Inside a planetary stage, this gear takes 2.1 N m from a plastic disc and drives four planets. Each planet has 24 teeth of module 0.8 and circles at a radius of 19.2 mm. The stage's ring has 72 teeth and must reduce 4 to 1.

Datum: the disc's rear face, rearward positive. The disc is 3 mm thick and has a hole with 30 splines, 22.4 to 25.4 mm across. Four screw heads, 2.4 mm high and 5.5 across, stand on it on a 37 mm circle. The planets lie from 6 to 18, their teeth from 7 to 17, and their pins start at 5.6. A shim faces the gear at 17.6.

A 10 mm shaft runs through, at its own speed. A bronze bush, 14 mm outside, carries disc and gear on it and reaches to 3. The space is greased. Volume: 2,000 a year.

Four to one with a 72-tooth ring means 24 teeth here. The tooth force is 2.1 / 0.0096 = 219 N over four planets. Even if one tooth took it all, bending would be about 80 MPa, which sintered steel carries.

The teeth run straight into a flange, so a hob could not finish them. Pressing forms teeth, flange and spline together. The pores are then filled with oil.

The teeth are 12 mm wide, to cover the planets' 10 mm. The 5.5 mm flange sets them back from the disc, so the pins pass the screw heads with about 3 mm to spare. At 31 mm across it fits between those heads.

The spline enters the disc by 2.9 mm and is tight there. If only a third of its teeth share the torque, the plastic sees about 4 MPa. The bore is 10.3 mm, clear of the shaft, and opens to a turned 14 mm seat for the bush.

The part in build123d (millimetres):

```python
"""Sun gear. Its rear end stands on z = 0, 17.5 mm behind the disc's rear face, and z runs forward, toward the disc.

TAIL_Z, HUB_Z, DISC_Z and SUN_Z are places in the whole drive, also positive forward, from the front face of its chassis plate.
"""

import math
from build123d import *

LEAD_IN = 0.5  # chamfer at the mouth of a bore that takes a fit
TAIL_D = 10
TAIL_Z = -11
HUB_L = 10
BUSH_D = 14
BUSH_L = 16
DISC_T = 3
MODULE = 0.8
SUN_TEETH = 24
BACKLASH = 0.06
SUN_FLANGE_D, SUN_FLANGE_T, SUN_W = 31, 5.5, 12
SPLINE_TEETH, SPLINE_D, SPLINE_ROOT_D, TOOTH_LEAD_IN = 30, 25.4, 22.4, 0.6  # the sun's spline is tight in the disc, and bears on it with 4 MPa at peak
SHIM_T = 1
FLOAT = 0.1
HUB_Z = TAIL_Z - SHIM_T - FLOAT - HUB_L
DISC_Z = HUB_Z - DISC_T
SUN_Z = DISC_Z - SUN_FLANGE_T - SUN_W
UP = (Align.CENTER, Align.CENTER, Align.MIN)


def tan(degrees):
    return math.tan(math.radians(degrees))


def half_section(*runs):
    """The sketch of a round piece, from corners (diameter, z) or (diameter, z, radius of the arc that ends there)."""
    corners = [corner for run in runs for corner in run]
    with BuildSketch(Plane.XZ, mode=Mode.PRIVATE) as section:
        with BuildLine():
            for a, b in zip(corners, corners[1:] + corners[:1]):
                if len(b) == 3:
                    RadiusArc((a[0] / 2, a[1]), (b[0] / 2, b[1]), -b[2])
                else:
                    Line((a[0] / 2, a[1]), (b[0] / 2, b[1]))
        make_face()
    return section.sketch


def chamfered(d, z0, z1, c0=0.5, c1=0.5):
    """Corners of a diameter from z0 up to z1 with both edges broken; negative chamfers for a bore."""
    return [(d - 2 * c0, z0), *[(d, z0 + abs(c0))] * bool(c0), *[(d, z1 - abs(c1))] * bool(c1), (d - 2 * c1, z1)]


def gear_section(teeth, tip_r, root_r, thinning):
    """Involute spur teeth of 20 degrees, the first on +x."""
    pitch_r = MODULE * teeth / 2
    base_r = pitch_r * math.cos(math.radians(20))

    def flank(r, side, turn):
        pressure = math.acos(min(base_r / r, 1))
        half = (math.pi * MODULE / 2 - thinning) / (2 * pitch_r) + tan(20) - math.radians(20) - math.tan(pressure) + pressure
        return r * math.cos(turn + side * half), r * math.sin(turn + side * half)

    start_r, step = max(base_r, root_r), 2 * math.pi / teeth
    radii, edges = (start_r, (start_r + tip_r) / 2, tip_r), []
    for turn in (k * step for k in range(teeth)):
        edges += [Edge.make_three_point_arc(*(flank(r, side, turn) for r in radii)) for side in (-1, 1)]
        edges.append(Edge.make_line(flank(tip_r, -1, turn), flank(tip_r, 1, turn)))
        edges.append(Edge.make_line(flank(root_r, 1, turn), flank(root_r, -1, turn + step)))
        if root_r < base_r:
            edges += [Edge.make_line(flank(root_r, side, turn), flank(base_r, side, turn)) for side in (-1, 1)]
    return Face(Wire(edges))


def spur_section(teeth):
    return gear_section(teeth, MODULE * (teeth / 2 + 1), MODULE * (teeth / 2 - 1.25), BACKLASH)


def spline_section(under=0):
    """The sun's spline, or so much smaller all round."""
    return gear_section(SPLINE_TEETH, SPLINE_D / 2 - under, SPLINE_ROOT_D / 2 - under, 2 * under)


SUN_L, SUN_BORE, SUN_TIP_D = SUN_W + SUN_FLANGE_T + DISC_T - FLOAT, TAIL_D + 0.3, MODULE * (SUN_TEETH + 2)
SUN_SEAT = chamfered(BUSH_D, HUB_Z + HUB_L - BUSH_L - SUN_Z, SUN_L, 0, -LEAD_IN)
SUN_MOUTH = [(SUN_BORE + 2 * LEAD_IN, 0), (SUN_BORE, LEAD_IN)]
SUN_EDGES = [(SUN_TIP_D - 4 * TOOTH_LEAD_IN, 0), (SUN_TIP_D, TOOTH_LEAD_IN)], [(SPLINE_D, SUN_L - LEAD_IN), (SPLINE_D - 2 * LEAD_IN, SUN_L)]

with BuildPart() as sun:  # the teeth run up to the flange, so it is sintered, and filled with oil in place of plating
    extrude(spur_section(SUN_TEETH), SUN_W, dir=(0, 0, 1))
    with Locations((0, 0, SUN_W)):
        Cylinder(SUN_FLANGE_D / 2, SUN_FLANGE_T, align=UP)
    extrude(Pos(0, 0, SUN_W + SUN_FLANGE_T) * spline_section(), DISC_T - FLOAT, dir=(0, 0, 1))
    rim = [(2 * SUN_FLANGE_D, z) for z in (SUN_EDGES[0][1][1], SUN_EDGES[1][0][1])]
    revolve(half_section(SUN_EDGES[0], rim, SUN_EDGES[1], SUN_SEAT[::-1], [(SUN_BORE, SUN_SEAT[0][1])], SUN_MOUTH[::-1]), Axis.Z, mode=Mode.INTERSECT)

result = sun.part
```
